Three of these gears sit in each wheel of a rover and pass torque from the motor's pinion to an outer ring gear.

Interfaces, with the inboard tooth face at 0:
- Pinion: 12 teeth, module 0.8, 20 degrees, profile shift +0.35, 27.6 mm from this gear's axis. Peak torque 4 N m, shared by three gears; up to 2,600 rpm.
- Ring gear: 126 teeth, shift -0.35, 10 mm wide, at 0 to 10.
- Bearing 8 x 22 x 7 mm at 1.5 to 8.5, pressed in from outboard. Its inner ring stands on an 11.5 mm collar that comes from inboard.
- Fixed plates lie at -2 and 12.

The gear is slid over the pinion from outboard; the ring gear follows the same way. Lubrication is grease. We need 480 a year.

The centre distance leaves 2 x 27.6/0.8 - 12 = 57 teeth. A profile shift of -0.35 balances the pinion's +0.35, so 27.6 mm stays exact.

Each mesh carries 4/3/0.0048 = 278 N, and the bearing takes both, 556 N. At 2,600 x 12/57 = 547 rpm each tooth meets the pinion nine times a second, so the flanks must be hard: 16MnCr5, turned, hobbed and case-hardened. Hardening can move the bore by more than the 0.01 mm of its press fit, so the bearing seat is left undersize and hard-turned to size afterwards.

The gear is 10 mm wide to match the ring and keeps 2 mm from each plate. Its bearing seat is 21.99 mm, a light press, open to the outboard side. A lip 1.5 mm thick with an 18 mm bore stops the bearing at its place and clears the 11.5 mm collar. About 10 mm of steel remains between seat and tooth roots, so the press fit hardly strains the teeth.

Both ends of the teeth have a 0.8 mm lead-in: the inboard end finds the pinion, the outboard end receives the ring.

The part in FreeCAD (millimetres):

```python
"""Planet."""

import math
import FreeCAD as App
import Part
from FreeCAD import Vector

GEAR_Z = 113
GEAR_W = 10
MODULE, PRESSURE_ANGLE, BACKLASH = 0.8, 20, 0.06
PLANET_TEETH = 57
SHIFT = 0.35
PLANET_BEARING_Z = GEAR_Z + 1.5
TIGHT = 0.02
PLANET_B_OUTSIDE = 22  # 608, ISO 15, with two rubber seals


def polar(radius, angle):
    return Vector(radius * math.cos(math.radians(angle)), radius * math.sin(math.radians(angle)), 0)


def spin(profile):
    """A ring turned about Z from a profile of (diameter, z)."""
    # The profile lies on -x, in a gap between teeth, so that the seam crosses no tooth
    points = [Vector(-d / 2, 0, z) for d, z in profile]
    return Part.Face(Part.makePolygon(points + points[:1])).revolve(Vector(0, 0, 0), Vector(0, 0, 1), 360)


def flank(teeth, shift, radius, thinned):
    """Half the angle of an involute tooth at that radius, in degrees."""
    alpha = math.radians(PRESSURE_ANGLE)
    here = math.acos(min(1, MODULE * teeth / 2 * math.cos(alpha) / radius))
    return math.degrees((math.pi / 2 + 2 * shift * math.tan(alpha) - thinned / MODULE) / teeth + math.tan(alpha) - alpha - math.tan(here) + here)


def tip_d(teeth, shift):
    return MODULE * (teeth + 2 + 2 * shift)


def gear(teeth, shift):
    """The outline of a spur gear with a tooth on +x and its root outside the base circle."""
    tip = tip_d(teeth, shift) / 2
    root = tip - 2.25 * MODULE
    middle = (root + tip) / 2

    def side(radius, way, k):
        return polar(radius, 360 * k / teeth + way * flank(teeth, shift, radius, BACKLASH))

    edges = []
    for k in range(teeth):
        edges += [
            Part.Arc(side(root, -1, k), side(middle, -1, k), side(tip, -1, k)).toShape(),
            Part.Arc(side(tip, -1, k), polar(tip, 360 * k / teeth), side(tip, 1, k)).toShape(),
            Part.Arc(side(tip, 1, k), side(middle, 1, k), side(root, 1, k)).toShape(),
            Part.LineSegment(side(root, 1, k), side(root, -1, (k + 1) % teeth)).toShape(),
        ]
    return Part.Face(Part.Wire(edges))


PLANET_D, PLANET_BORE, PLANET_SEAT_D, PLANET_SEAT_Z = tip_d(PLANET_TEETH, -SHIFT), 18, PLANET_B_OUTSIDE - TIGHT / 2, PLANET_BEARING_Z - GEAR_Z
TOOTH_LEAD_IN = 0.8
SEAT_CHAMFER = 0.3

planet = gear(PLANET_TEETH, -SHIFT).extrude(Vector(0, 0, GEAR_W))
for face, way in ((0, 1), (GEAR_W, -1)):
    planet = planet.cut(spin([(PLANET_D - 2 * TOOTH_LEAD_IN, face), (PLANET_D + 2, face), (PLANET_D + 2, face + way * (TOOTH_LEAD_IN + 1))]))
planet = planet.cut(Part.makeCylinder(PLANET_BORE / 2, GEAR_W))
planet = planet.cut(Part.makeCylinder(PLANET_SEAT_D / 2, GEAR_W - PLANET_SEAT_Z, Vector(0, 0, PLANET_SEAT_Z)))
planet = planet.cut(Part.makeCone(PLANET_SEAT_D / 2, PLANET_SEAT_D / 2 + SEAT_CHAMFER, SEAT_CHAMFER, Vector(0, 0, GEAR_W - SEAT_CHAMFER)))

result = planet
Part.show(result)
```
